A spray drone's 13.2 kg battery stands between two guides below the frame. This part carries the guides and the electrical units round them. Datum: midway between the rearmost screws in the two side beams, at the beams' underside; y forward, z up, mm.

- Beams: 25.4 wide, centred at x ±218. M6 screws at y 0 and 32, M5 at y 100.
- Guides: on upright faces 292 apart; M4 at y 46 and 90, z −41.3 and −13.3.
- Hanging from a flat face at z −65.3: a power box, 150 × 100, centred at (52, 88), with 4.2 screws at (±81, ±22) and (0, ±56) from there; radars on M4 at (±45, 11), (−105, 119) and (−55, 119).
- Battery socket above: centre (78, 117), M4 at x ±34 from it, and two 8 mm poles in 11.6 collars passing down at ±9.
- Rain enters from above; the box's rim seal must stay sheltered.
- Landing load 390 N.
- 500 a year.

Everything here hangs from two beams and needs flat faces at right angles, so one strip bent into a hat section does the job. At 500 a year laser cutting and four bends need no dedicated tool. 5052-H32 bends without cracking and resists the wet.

The strip is 2.28 mm thick and 152 mm wide. The guides pass the battery's load into the upright walls, 195 N a side. From there to the beam's screws is 71 mm. Their three holes leave 133 mm of the width, a section modulus of 115 mm³: 195 × 71 / 115 mm³ = 120 MPa in the flange, under the 160 MPa that 5052-H32 bears at least before it yields.

The power box's front wall stands level with the strip's front edge, which would leave its seal in the rain. A lip 164 mm wide runs 13 mm further forward as a roof. Two windows, 76 × 84 and 56 × 30 mm, lie clear of the box and drain the bay.

The cut edges are broken by 0.3 mm, since hands and leads pass them.

The part in build123d (millimetres):

```python
"""Battery cradle. The brief's datum lies at (0, -260, 565.25) here; the axes point the same way."""

import math
from build123d import *

ARM_Z = 597
BEAM_W = 25.4
BEAM_H = 63.5
BEAM_BOTTOM = ARM_Z - BEAM_H / 2
SIDE_X = 218
SIDE_END = 276
TENON_SCREWS = (16, 48)
CRADLE_BOLT, CRADLE_TENONS = -160, [out - SIDE_END for out in TENON_SCREWS]
SHEET = 2.28
BEND_R = 3
EDGE_BREAK = 0.3  # cut edges of pieces that are too large to tumble
CRADLE_X, CRADLE_Z, CRADLE_Y, CRADLE_LIP = 146, 500, (-274, -122), (164, 13)  # the lip roofs the hub box's front seal
BATTERY_Y = -192
GUIDE_Z = 510
GUIDE_SCREWS = [(sy * 22, z) for sy in (-1, 1) for z in (14, 42)]
PLUG_AT = (78, -143)
PLUG_SCREW = 34
PLUG_POLE = 9
HUB_AT = (52, -172)
HUB_BOX_SCREWS = [(sx * 81, sy * 22) for sx in (-1, 1) for sy in (-1, 1)] + [(0, sy * 56) for sy in (-1, 1)]
REAR_RADAR_Y = -249
SENSOR_SCREW = 45
TERRAIN_AT, TERRAIN_SCREW = (-80, -141), 25  # the radar that holds the height over the crop
CRADLE_WINDOWS = [(76, 84, 12, (-92, -218)), (56, 30, 10, (98, -247))]  # they drain the bay
CLEAR = {3: 3.4, 4: 4.5, 5: 5.5, 6: 6.6, 8: 9}


def sin(degrees):
    return math.sin(math.radians(degrees))


def tan(degrees):
    return math.tan(math.radians(degrees))


def outline(corners, plane=Plane.XY):
    """A face through corners (x, y), or (x, y, radius) where the corner is round."""
    points, spans = [Vector(c[0], c[1]) for c in corners], []
    for k, (corner, here) in enumerate(zip(corners, points)):
        back, on = (points[k - 1] - here).normalized(), (points[(k + 1) % len(points)] - here).normalized()
        radius, half = corner[2] if len(corner) > 2 else 0, back.get_angle(on) / 2
        run = radius / tan(half)
        spans.append((here + back * run, here + (back + on).normalized() * (radius / sin(half) - radius) if radius else None, here + on * run))
    edges = []
    for (start, middle, end), following in zip(spans, spans[1:] + spans[:1]):
        edges += [Edge.make_three_point_arc(start, middle, end)] if middle is not None else []
        edges += [Edge.make_line(end, following[0])] if (following[0] - end).length > 1e-6 else []
    face = Face(Wire(edges))
    return plane * (face if face.normal_at().Z > 0 else -face)


def level(corners, z):
    return outline(corners, Plane.XY.offset(z))


def oblong(length, width, radius=0, centre=(0, 0)):
    return [(centre[0] + sx * length / 2, centre[1] + sy * width / 2, radius) for sx, sy in ((1, -1), (1, 1), (-1, 1), (-1, -1))]


def post(d, z0, z1, at=(0, 0), draft=0.0):
    """A round of diameter d at z0 that narrows toward z1."""
    plane, height = Plane((*at, z0), z_dir=(0, 0, z1 - z0)), abs(z1 - z0)
    return Solid.make_cone(d / 2, d / 2 - height * tan(draft), height, plane) if draft else Solid.make_cylinder(d / 2, height, plane)


def sharp_edges(part):
    """The edges along which two faces meet at an angle, each with the faces' normals."""
    normals = {}
    for face in part.faces():
        for edge in face.edges():
            normals.setdefault(edge, []).append(face.normal_at(edge @ 0.5))
    return {edge: n for edge, n in normals.items() if len(n) == 2 and n[0].get_angle(n[1]) > 45}


def cut_edges(sheet):
    """The edges that the laser leaves on both faces of a sheet."""
    return [edge for edge in sharp_edges(sheet) if abs(edge.length - SHEET) > 0.01]


def bent_strip(line, y0, y1, thickness=SHEET):
    """A strip bent along a middle line of (x, z)."""
    points, sides = [Vector(*p) for p in line], []
    for way in (1, -1):
        side = []
        for k, here in enumerate(points):
            a = (here - points[k - 1]).normalized() if k else (points[1] - here).normalized()
            b = (points[k + 1] - here).normalized() if k + 1 < len(points) else a
            at, turn = here + Vector(0, 0, way).cross(a + b) * (thickness / 2 / (1 + a.dot(b))), a.cross(b).Z * way
            side.append((at.X, at.Y, 0 if abs(turn) < 1e-6 else BEND_R + thickness * (turn < 0)))
        sides.append(side)
    return Solid.extrude(outline(sides[0] + sides[1][::-1], Plane.XZ.offset(-y0)), (0, y1 - y0, 0))


SOCKET_HOLES = [(d, (side * x, 0)) for d, x in ((CLEAR[4], PLUG_SCREW), (12, PLUG_POLE)) for side in (1, -1)]
CRADLE_LINE = [(side * x, z) for side in (-1, 1) for x, z in ((SIDE_X + BEAM_W / 2, BEAM_BOTTOM - SHEET / 2), (CRADLE_X + SHEET / 2, BEAM_BOTTOM - SHEET / 2), (CRADLE_X + SHEET / 2, CRADLE_Z + SHEET / 2))[::-side]]
CRADLE_HOLES = ([(CLEAR[4], (HUB_AT[0] + x, HUB_AT[1] + y)) for x, y in HUB_BOX_SCREWS] + [(CLEAR[4], (side * SENSOR_SCREW, REAR_RADAR_Y)) for side in (1, -1)]
                + [(CLEAR[4], (TERRAIN_AT[0] + side * TERRAIN_SCREW, TERRAIN_AT[1])) for side in (1, -1)] + [(d, (PLUG_AT[0] + x, PLUG_AT[1])) for d, (x, _) in SOCKET_HOLES]
                + [(CLEAR[5], (side * SIDE_X, CRADLE_BOLT)) for side in (1, -1)] + [(CLEAR[6], (side * SIDE_X, y)) for side in (1, -1) for y in CRADLE_TENONS])
CRADLE_LIP_PLAN = [(HUB_AT[0] + side * CRADLE_LIP[0] / 2, CRADLE_Y[1] + out, 6 * bool(out)) for side, out in ((1, 0), (1, CRADLE_LIP[1]), (-1, CRADLE_LIP[1]), (-1, 0))]

with BuildPart() as cradle:
    add(bent_strip(CRADLE_LINE, *CRADLE_Y))
    extrude(level(CRADLE_LIP_PLAN, CRADLE_Z), SHEET)
    extrude([level(oblong(*window), CRADLE_Z) for window in CRADLE_WINDOWS], SHEET, mode=Mode.SUBTRACT)
    chamfer(cut_edges(cradle.part), EDGE_BREAK)
    add([post(d, CRADLE_Z, BEAM_BOTTOM, at) for d, at in CRADLE_HOLES], mode=Mode.SUBTRACT)
    add([Pos(0, BATTERY_Y + y, GUIDE_Z + z) * Rot(Y=90) * post(CLEAR[4], -160, 160) for y, z in GUIDE_SCREWS], mode=Mode.SUBTRACT)

result = cradle.part
```
